A solid-state relay switches a furnace's 8.7 A heating current and drops about 1.2 V, so it sheds some 10 W. It needs a cooler that also holds it in the furnace's base. In mm from the cooler's centre on the base floor: x across, y to the rear.

- Floor: four M4 studs, 10.5 high, at x ±35, y ±25
- Relay: 45 wide in x, 60 long in y, 23 high, lying flat on top; two M4 screws at x 0, y ±23.8, through a flange 3 thick
- An 80 mm fan blows forwards from y 100, its axis 68 above the floor
- Room: x ±48
- The roof is 152 above the floor; leave 50 free over the relay for a screwdriver
- 400 needed a year

Ten watts ask for cooling surface and a thick seat under the relay. A stock extrusion in 6063-T6 gives both. It is sawn to 80 mm and drilled, so 400 a year need no die of their own.

The seat is 56 mm wide and 7 mm thick, and gives the M4 screws 7 mm of thread. Six 3 mm fins hang from it and form five channels, 7.6 mm wide, that run front to back. Because the number of fins is even, the relay's screw holes on the centre line come out in a channel and miss the fins.

The surface is about 0.03 m². The fan blows above the fins, so I take only 10 W/m² K: 10 / (0.03 x 10) = 33 K above the air, to be tested.

Feet 3 mm thick reach out 14 mm on each side, with 4.5 mm holes for the studs. At 36 mm high, the sink leaves 93 mm over the relay.

The part in CadQuery (millimetres):

```python
"""Heat sink."""

import cadquery as cq

M4 = 4
M4_CLEAR = 4.5
SINK_W, SINK_H, SINK_L, SINK_FOOT = 56, 36, 80, 14
RELAY_PITCH = 47.6

ON = (True, True, False)

sink = (
    cq.Workplane("XY")
    .box(SINK_W + 2 * SINK_FOOT, SINK_L, 3, centered=ON)
    .cut(cq.Workplane("XY").box(SINK_W - 6, SINK_L, 3, centered=ON))
)
plate = cq.Workplane("XY", origin=(0, 0, SINK_H - 7)).box(SINK_W, SINK_L, 7, centered=ON)
fins = (
    cq.Workplane("XY")
    .rarray((SINK_W - 3) / 5, 1, 6, 1)
    .rect(3, SINK_L)
    .extrude(SINK_H)
)

result = (
    sink.union(fins)
    .union(plate)
    .copyWorkplane(cq.Workplane("XY", origin=(0, 0, 3)))
    .rarray(SINK_W + SINK_FOOT, 2 * 25, 2, 2)
    .hole(M4_CLEAR, 12)
    .copyWorkplane(cq.Workplane("XY", origin=(0, 0, SINK_H + 3)))
    .rarray(1, RELAY_PITCH, 1, 2)
    .hole(M4, 12)
)
```
